A pallet fork's flange is only 6 mm thick where a 20 mm pin passes through it, and the pin brings 13.2 kN to each flange at full load. The part sits on the flange's inner face, around the pin, to widen its support and to lock it against turning and sliding. The pin has a dimple for an M5 set screw 12 mm in from the flange's outer face, facing down. A rocker's hub turns on the same pin, and its end is 13 mm from the flange's inner face. The flange reaches 19 mm below the pin's axis and nothing should hang below it. The fork is welded steel for indoor use. With four in a truck, 800 are needed a year.

On the flange alone the pin would bear on 20 × 6 mm, at 110 MPa. A 12 mm long boss makes that 20 × 18 mm and brings it down to 37 MPa. It also leaves 1 mm to the turning hub.

The flange is too thin to take an M5 screw through its edge, with 0.5 mm of steel left at each side. In the middle of the boss the screw has 3.5 mm each side and lines up with the pin's dimple. It is reached from below.

The outside diameter is 32 mm. That gives a 6 mm wall, enough thread for the screw, and stays 3 mm above the flange's lower edge.

Round S355 bar is sawn to length, which is all the outside needs, and welds well to the fork. The bore is reamed after welding, together with the opposite boss and both flanges, so the pin slides through all of them.

CAD program (CadQuery, mm):

```python
"""Rocker boss. Widens the fork's flange under the rocker pin, and holds the screw that locks it.

Drawn about its own middle, with the pin along z. In the fork, +y points down.
"""

import cadquery as cq

PIN_D = 20
EYE_R = 20
BOSS_D = 32
BOSS_L = 12


def set_screw_hole(part):
    """Cuts the M5 thread for the screw that keeps a pin from turning, from the part."""
    screw = cq.Workplane("XZ", origin=(0, EYE_R + 2, 0)).circle(2.5).extrude(EYE_R + 2)
    return part.cut(screw)


boss = (
    cq.Workplane("XY")
    .circle(BOSS_D / 2)
    .circle(PIN_D / 2)
    .extrude(BOSS_L / 2, both=True)
)
boss = set_screw_hole(boss)

result = boss
```
